- Plug for the undriven end of a vacuum robot's brush roller; it holds the roller's bearing pin.
- Datum: end face of the roller core, z 0, positive outward.
- Core: 20 in diameter, with a hexagonal bore 12 across flats. Rubber blades sit in dovetail slots from radius 7.5 outward, open at the end, and must not slide out.
- Pin: steel, 3 × 12, knurled over half its length. It carries a 623 bearing (3 × 10 × 4) at the pin's outer end.
- The bearing lies from z 2.8 to 6.8. Its inner ring is 5.2 across; the fixed block round the bearing starts at z 2.8.
- Speed 1,200 rpm; about 10 N across the pin if something jams.
- Hair, dust, some damp.
- 60,000 a year.

Three things meet here: a core to plug, blades to retain and a pin to hold true. One acetal injection moulding does all three.

A hexagon 12.08 mm across flats presses into the core over 8 mm, and its last 0.6 mm is tapered to start it. The flange is 26 mm across and 2 mm thick. It covers the slots' open ends, so the blades stay in.

The pin's bore is 2.96 mm and 8 mm deep, which leaves exactly the bearing's 4 mm outside. A boss 4.8 mm across and 0.8 mm high touches only the bearing's inner ring. It also holds the spinning flange 0.8 mm off the fixed block.

Behind the flange, a ring-shaped recess separates the pin's sleeve from the hexagon. At the hexagon's flats both walls come to between 1.2 and 1.5 mm, so the plug doesn't sink and loosen in the core.

The part in build123d (millimetres):

```python
"""Roller idle end."""

import math
from build123d import *

WALL, DRAFT = 2, 0.6  # mouldings
CORE_HEX = 12
CUT = Mode.SUBTRACT


def disc(d, x=0, y=0):
    with BuildSketch() as s:
        with Locations((x, y)):
            Circle(d / 2)
    return s.sketch


def poly(*corners):
    """A polygon of corners (x, y) or (x, y, radius)."""
    points = [c[:2] for c in corners]
    turning = sum(a[0] * b[1] - a[1] * b[0] for a, b in zip(points, points[1:] + points[:1]))
    with BuildSketch() as s:
        Polygon(*points[::1 if turning > 0 else -1], align=None)
        for c in corners:
            if len(c) > 2:
                fillet(s.vertices().sort_by_distance((*c[:2], 0))[0], c[2])
    return s.sketch


def hexagon(flats):
    with BuildSketch() as s:
        RegularPolygon(flats / 2, 6, major_radius=False)
    return s.sketch


def prism(outline, start, end, draft=DRAFT, along="z"):
    """The outline, full size at start and leaning in by draft toward end. Along x it is drawn in (y, z), along y in (x, z)."""
    plane, way = {"z": (Plane.XY, 1), "x": (Plane.YZ, 1), "y": (Plane.XZ, -1)}[along]
    root = Plane((0, 0, way * start), z_dir=(0, 0, math.copysign(1, way * (end - start))))
    solids = []
    for face in outline.faces():
        solid = Solid.extrude(Pos(root.origin) * face, root.z_dir * abs(end - start))
        if draft:
            solid = solid.draft([f for f in solid.faces() if f.bounding_box().size.Z > 0.01], root, draft)
        solids.append(plane.location * solid)
    return solids[0] if len(solids) == 1 else Compound(solids)


def pad(outline, start, end, draft=DRAFT, along="z", mode=Mode.ADD):
    add(prism(outline, start, end, draft, along), mode=mode)


def pocket(outline, start, end, draft=DRAFT, along="z"):
    pad(outline, start, end, draft, along, CUT)


def turned(*profile):
    """A solid of revolution about z from corners (r, z) or (r, z, radius)."""
    with BuildPart() as p:
        revolve(Plane.XZ * poly(*profile), Axis.Z)
    return p.part


def bore(d, start, end, lead=0.3, draft=0):
    """A round hole with a lead-in at its mouth."""
    inward, taper = math.copysign(lead, end - start), abs(end - start) * math.tan(math.radians(draft))
    add(turned((0, start), (d / 2 + lead, start), (d / 2, start + inward), (d / 2 - taper, end), (0, end)), mode=CUT)


def roller_end():
    """A flange on z = 0 and a hexagon in the core below it. The housing round the roller leaves the plug no room to come out of the core."""
    pad(disc(26), 0, WALL, 0)
    pad(hexagon(CORE_HEX + 0.08), 0, -7.4, 0)
    pad(hexagon(CORE_HEX + 0.08), -7.4, -8, 25)


with BuildPart() as p:
    roller_end()
    pocket(disc(9.6) - disc(5.8), -8, 0)
    pad(disc(4.8), WALL, WALL + 0.8, 0)
    bore(2.96, WALL + 0.8, -5.2, 0.2)

result = p.part
```
